Design one half of a split clamp that grips a drone's arm at the body. Take the arm's axis as datum. The arm is a 20 mm aluminium tube. The body plates' inner faces lie 15 mm above and below the axis, and the same half must serve on both. Two M3 bolts run through both plates and both halves, 14 mm either side of the axis. A third M3 screw comes through the plate on the axis: it holds the half during assembly, or at some places runs on into a hole in the tube. Along the arm there is 16 mm of room. A hard landing presses the tube into one half with 2.6 kN. We use sixteen per aircraft, 48,000 a year.

With 48,000 identical halves a year, a die-casting tool pays and milling doesn't. A380 fills thin walls and takes a thread.

The half is 10 mm long and 36 mm wide, and stops 0.3 mm short of the axis. The pair therefore has a 0.6 mm gap, and the bolts squeeze the tube before the halves meet. Two pockets, cored from the seat, leave 2.5 mm of metal under the plate and avoid thick lumps. About 120 mm² of seat remains, so 2.6 kN presses with some 22 MPa.

Sides, pockets and bolt holes all have 2° of draft away from the split face, so the half draws straight, without slides. The bolt holes end at 3.4 mm. Only the middle hole is machined: an M3 thread through the 5 mm over the tube.

The model, in OpenSCAD:

```openscad
// Root clamp.

$fn = 96;

M3_CLEAR = 3.4;
CAST_DRAFT = 2;
TUBE_D = 20;
CLAMP_W = 36;
CLAMP_L = 10;
CLAMP_H = 15;
CLAMP_GAP = 0.6;
CLAMP_BOLT = 14;
CLAMP_R = 2;
MOUNT_L = 42;
CAST_WALL = 2.5;
CAST_R = 0.8;
CLAMP_POCKET = [5.4, 6.6, 1.5];
CLAMP_POCKET_Y = 7;

eps = 0.01;
deep = CLAMP_H - CLAMP_GAP / 2;

function lean(length) = length * tan(CAST_DRAFT);

// Hulls a copy of its child at each corner centre of a rounded rectangle.
module rounded(wide, long, radius) {
    hull()
        for (x = [-1, 1], y = [-1, 1])
            translate([x * (wide / 2 - radius), y * (long / 2 - radius), 0])
                children();
}

// A prism that stands on a plane and narrows away from it, as a mould needs.
module drafted(wide, long, radius, depth) {
    rounded(wide, long, radius)
        cylinder(h = depth, r1 = radius, r2 = radius - lean(depth));
}

// A drafted prism with its top edge rounded, to cut a pocket.
module core(wide, long, radius, depth) {
    steps = 24;
    arc_z = depth - CAST_R;
    arc_x = radius - lean(arc_z) - CAST_R / cos(CAST_DRAFT);
    rounded(wide, long, radius)
        rotate_extrude()
            polygon(concat(
                [[0, -eps], [radius + lean(eps), -eps]],
                [for (i = [0 : steps])
                    let (a = CAST_DRAFT + (90 - CAST_DRAFT) * i / steps)
                    [arc_x + CAST_R * cos(a), arc_z + CAST_R * sin(a)]],
                [[0, depth]]
            ));
}

module bolt_hole() {
    translate([0, 0, -eps])
        cylinder(
            h = deep + 2 * eps,
            r1 = M3_CLEAR / 2 + lean(deep + eps),
            r2 = M3_CLEAR / 2 - lean(eps)
        );
}

// A die casting over half of the tube, which runs along x.
module root_clamp_casting() {
    difference() {
        translate([0, 0, CLAMP_GAP / 2])
            drafted(CLAMP_L, CLAMP_W, CLAMP_R, deep);
        rotate([0, 90, 0])
            cylinder(h = 2 * MOUNT_L, d = TUBE_D, center = true, $fn = 192);
        for (side = [-1, 1]) {
            translate([0, side * CLAMP_POCKET_Y, CLAMP_GAP / 2])
                core(CLAMP_POCKET[0], CLAMP_POCKET[1], CLAMP_POCKET[2], deep - CAST_WALL);
            translate([0, side * CLAMP_BOLT, CLAMP_GAP / 2])
                bolt_hole();
        }
    }
}

difference() {
    root_clamp_casting();
    // M3 for the screw that holds it to its plate, or the longer one that locates the tube
    cylinder(h = CLAMP_H + 1, d = 3);
}
```
